- One bar, used in six places across a water tank that is 1,124 mm wide inside.
- Two back the weir, a 3 mm sheet, at 1,050 and 1,480 mm above the floor. The weir's foot is at 642 mm. Water can stand to 1,780 mm on its far side with none on this side.
- Two join the tank's corner legs, on flat flanges 80 mm wide, just under the end walls.
- Two lie flat under the 8 mm deck, between its side edges.
- Constantly wet, with rust inhibitor.
- 120 a year.

The lower weir bar decides the section. It carries the strip from 846 to 1,265 mm, at 7.2 kPa: 0.0072 · 419 = 3.0 N per mm of length.

I take square tube 40 × 40 × 2 in 304, which welds to the tank and doesn't rust. Its section modulus is about 3,480 mm³, so the stress is 3.0 · 1,118²/8/3,480 = 135 MPa, against a yield of about 210. A 30 mm tube of the same wall would reach about 260 MPa.

Flat sides suit all three uses: they lie against weir, leg flanges and deck without any fitting. The length is 1,118 mm, which leaves 3 mm at each end, clear of the walls. The lower weir bar is therefore held only by the weir's sheet, with 3.0 · 1,118/2 = about 1,700 N at each end, so the welds between bar and weir must run right out to both ends. One straight saw cut at each end finishes it, and one length serves all six places.

The model, in CadQuery:

```python
"""Tank tie."""

import cadquery as cq

TANK_T = 3
TANK_W = 1130
RIB = 40
WALL = 2
LENGTH = TANK_W - 4 * TANK_T

outer = cq.Workplane("YZ").box(RIB, RIB, LENGTH).edges("|X").fillet(2 * WALL)
inner = (
    cq.Workplane("YZ")
    .box(RIB - 2 * WALL, RIB - 2 * WALL, LENGTH)
    .edges("|X")
    .fillet(WALL)
)

result = outer.cut(inner)
```
